We need a foot for the ends of a quadcopter's landing skids. The skid is a level aluminium tube of 18 mm outside diameter, and its axis must stand 16 mm above the floor.

The foot goes on by hand and has to stay on in flight, over the rotors' vibration. It may cover up to 25 mm of the tube and stick out up to 10 mm beyond its end. A landing at 1 m/s puts about 400 N on each foot. It should take the edge off that blow and keep the craft from sliding on steel grating. The tube may turn in its clamp, so the foot can't rely on one side facing down. It sees sun, oil mist and dry dust. Four go on each craft, 600 a year.

Any side may face down, so the foot is a body of revolution. I press it in EPDM, which stands sun and weather; oil mist is its weaker side, but a foot is cheap to replace.

The floor contact is a ring 32 mm across and 13 mm wide, which puts the tube's axis at 16 mm. Between tube and floor there are 7 mm of rubber to soften the blow. On both sides of the ring the cap drops to about 26 mm, since nothing touches there.

The pocket is 17.2 mm in bore and 18 mm deep. On an 18 mm tube it stretches by about 5 per cent, so it grips without glue, and a flared mouth helps it start. The closed end is 4 mm thick and covers the tube's sawn edge. The ring is widest at its middle, so a simple two-part mould can open there.

The part in CadQuery (millimetres):

```python
"""Skid cap."""

import cadquery as cq

LEG_D = 18
SKID_CAP_D = 32
SKID_CAP_L = 22
SKID_CAP_DEPTH = 18
SKID_CAP_GRIP = 0.8


def turned(profile):
    """A body of revolution through (radius, height) corners; a third number rounds that corner."""
    points = [p[:2] for p in profile]
    section = cq.Sketch().polygon(points + points[:1])
    for r, z, radius in (p for p in profile if len(p) == 3):
        corner = cq.selectors.NearestToPointSelector((r, z, 0))
        section = section.reset().vertices(corner).fillet(radius)
    return cq.Workplane("XZ").placeSketch(section.reset()).revolve(360, (0, 0, 0), (0, 1, 0))


r, grip = SKID_CAP_D / 2, (LEG_D - SKID_CAP_GRIP) / 2
cap = turned([(grip + 0.8, 0), (12.6, 0, 0.8), (13, 4.5), (r - 0.1, 4.5, 1.8), (r, SKID_CAP_L / 2), (r - 0.1, 17.5, 1.8), (13, 17.5), (12.4, SKID_CAP_L, 2.2), (0, SKID_CAP_L),
              (0, SKID_CAP_DEPTH), (grip, SKID_CAP_DEPTH), (grip, 0.8)])

result = cap
```
